On the left side of a toy robot, as seen from the front, an arm with a claw waves up and down as the robot drives. Datum: the shoulder's axis.

- The shoulder is a fixed bolt with an 8 mm journal, 1.7 mm long between seat and head.
- A pin on the moving leg, with the same journal, drives the arm. It stays ahead of the shoulder, 43 to 66 mm from it, and rises and falls about 36 mm, 100 times a minute.
- The pin must never reach a stop in the arm.
- The body's front face is 32 mm ahead of the shoulder. The claw should be well clear of it and show its face from the front.
- Nothing may reach more than 150 mm ahead of the shoulder.
- The arm lifts nothing and should be as light as possible, without sharp points.
- 100,000 a year.

An arm that only waves can be a single piece of 1 mm card, die-cut and folded once. It runs on the shoulder's journal in an 8.6 mm hole, with 0.7 mm of play along it.

The leg's pin works in a slot of the same width, 18 mm below the shoulder's level. At 43 to 66 mm from the shoulder, the pin moves 39 to 63.5 mm along the arm. The slot's end centres are at 25 and 74 mm, so at least 10 mm stays free at each end.

The wrist is 96 mm ahead of the shoulder, which puts it 64 mm in front of the body when the arm is level. There the card is folded inward by 40 degrees, and the claw shows its face to the front. The claw is 33 mm long with a 14 mm wide gap between its jaws. It reaches about 126 mm from the shoulder. Its corners have a 1 mm radius, the arm's 2 mm.

The part in FreeCAD (millimetres):

```python
"""Left arm, as seen from the robot's front. The origin is on the shoulder's axis; x points to the rear, y up and z inward,
the way the claw is folded."""

import FreeCAD as App
import Part
from FreeCAD import Vector

CARD = 1.0  # board of the box, legs, arms and antenna
CREASE = 1.0  # inner radius of a fold
RUNNING_HOLE = 8.6
CORNER = 2  # radius at the corners of the card links
WRIST, ARM_TOP, ARM_BOTTOM = -96, 5, -39
ARM = [(WRIST, ARM_BOTTOM), (27, -32), (22, 10), (16, 30), (0, 31), (-4, 8), (WRIST, ARM_TOP)]
ARM_SLOT_Y, ARM_SLOT = -18, (-74, -25)
CLAW_FOLD = 40
CLAW_L, CLAW_KNEE, CLAW_TIP, CLAW_JAW, CLAW_GAP = 33, 21, 24, 20, 14


def claw_outline():
    """From the end of the wrist's fold forward, and from the arm's middle up."""
    upper = [(0, (ARM_TOP - ARM_BOTTOM) / 2), (CLAW_KNEE, (ARM_TOP - ARM_BOTTOM) / 2), (CLAW_L, CLAW_TIP / 2), (CLAW_L, CLAW_GAP / 2), (CLAW_JAW, CLAW_GAP / 2)]
    return upper + [(u, -v) for u, v in reversed(upper)]


def make_card(outline, wrist_x, radius):
    """Flat on z = 0, with all corners rounded but the two at the wrist."""
    points = [Vector(x, y, 0) for x, y in outline]
    card = Part.Face(Part.makePolygon(points + points[:1])).extrude(Vector(0, 0, CARD))
    corners = [e for e in card.Edges if e.BoundBox.ZLength > CARD / 2 and abs(e.CenterOfMass.x - wrist_x) > 0.1]
    return card.makeFillet(radius, corners)


def make_slot():
    r = RUNNING_HOLE / 2
    x1, x2 = ARM_SLOT
    low, high = ARM_SLOT_Y - r, ARM_SLOT_Y + r
    edges = [
        Part.LineSegment(Vector(x1, low, 0), Vector(x2, low, 0)).toShape(),
        Part.Arc(Vector(x2, low, 0), Vector(x2 + r, ARM_SLOT_Y, 0), Vector(x2, high, 0)).toShape(),
        Part.LineSegment(Vector(x2, high, 0), Vector(x1, high, 0)).toShape(),
        Part.Arc(Vector(x1, high, 0), Vector(x1 - r, ARM_SLOT_Y, 0), Vector(x1, low, 0)).toShape(),
    ]
    return Part.Face(Part.Wire(edges)).extrude(Vector(0, 0, CARD))


def make_right_arm():
    """Flat on z = 0, with the claw folded inward, toward -z."""
    wrist = Vector(WRIST, 0, -CREASE)
    arm = make_card(ARM, WRIST, CORNER)
    arm = arm.cut(Part.makeCylinder(RUNNING_HOLE / 2, CARD))
    arm = arm.cut(make_slot())

    wrist_face = min(arm.Faces, key=lambda f: f.CenterOfMass.x)
    fold = wrist_face.revolve(wrist, Vector(0, -1, 0), CLAW_FOLD)

    claw = make_card([(-u, v) for u, v in claw_outline()], 0, CORNER / 2)
    claw.translate(Vector(0, (ARM_TOP + ARM_BOTTOM) / 2, CREASE))
    claw = claw.transformed(App.Placement(wrist, App.Rotation(Vector(0, 1, 0), -CLAW_FOLD)).toMatrix())
    return arm.fuse(fold).fuse(claw).removeSplitter()


result = make_right_arm().mirror(Vector(0, 0, CARD / 2), Vector(0, 0, 1))
Part.show(result)
```
